- Needed: the narrow sides and closed end of a flat vacuum case, in which a gate slides on a carriage. 500 a year.
- Datum: the port's axis, on the case's centre line.
- Two flat walls close the case above and below. Each has a raised inner face 83.35 mm wide, which ends 39.9 mm behind the axis with 3.5 mm corners and stands 1 mm above its rim. The raised faces must end up 19.3 mm apart; this part may use 0.02 mm of the tolerance.
- The open end enters a socket 89.5 mm wide, with its floor 118 mm from the axis.
- Side rollers on the carriage run along the inside, reaching 41.5 mm either side of the centre line.
- A stop plate, 24 x 8 mm, sits on the inside of the closed end. The gate presses on it with up to about 200 N while its seal is squeezed.
- Air at 1 bar presses the walls together. Inside is 1e-10 mbar; bakeout reaches 200 °C.

One flat bar of 304, 3 mm thick, is bent to a U. Three separate bars would add two corner joints that could leak. It is vacuum brazed to the walls and the socket.

- **Height:** both edges are ground after bending, to 21.3 mm. That is the 19.3 mm room plus the 1 mm step in each wall.
- **Width:** 83.4 mm inside fits over the walls' raised faces with 0.025 mm a side, a gap that braze can fill. It leaves the rollers 0.2 mm a side. Outside, the U is 89.4 mm wide and enters the socket.
- **Corners:** the inside bend radius is 3 mm, one thickness. The closed end keeps 77 mm of flat, ample for the stop plate.
- **Load:** the air on half a wall's width puts 0.1 x 83.4/2 = 4.2 N on each millimetre of leg. Over 3 mm of thickness that is only 1.4 MPa.

CAD program (OpenSCAD, mm):

```openscad
// Case side.

$fn = 96;

SHEET = 3;
BEND_R = 3;
CASE_W = 89.4;
CASE_END = 42.9;
ROOM_H = 19.3;
REBATE = 1;  // round each wall: it sets the side's legs to the track's width
SIDE_H = ROOM_H + 2 * REBATE;
JOINT_X = 122.2;
PLATE_T = 12.7;
SOCKET_DEPTH = 8.5;
CASE_TOP = JOINT_X - PLATE_T + SOCKET_DEPTH;

eps = 0.01;

// Rectangle from x = low to x = high, with its two corners at the low end rounded
module outline(low, high, width, r) {
    hull() {
        for (side = [-1, 1])
            translate([low + r, side * (width / 2 - r)])
                circle(r);
        translate([low + r, -width / 2])
            square([high - low - r, width]);
    }
}

linear_extrude(height = SIDE_H, center = true)
    difference() {
        outline(-CASE_END, CASE_TOP, CASE_W, BEND_R + SHEET);
        outline(-CASE_END + SHEET, CASE_TOP + eps, CASE_W - 2 * SHEET, BEND_R);
    }
```
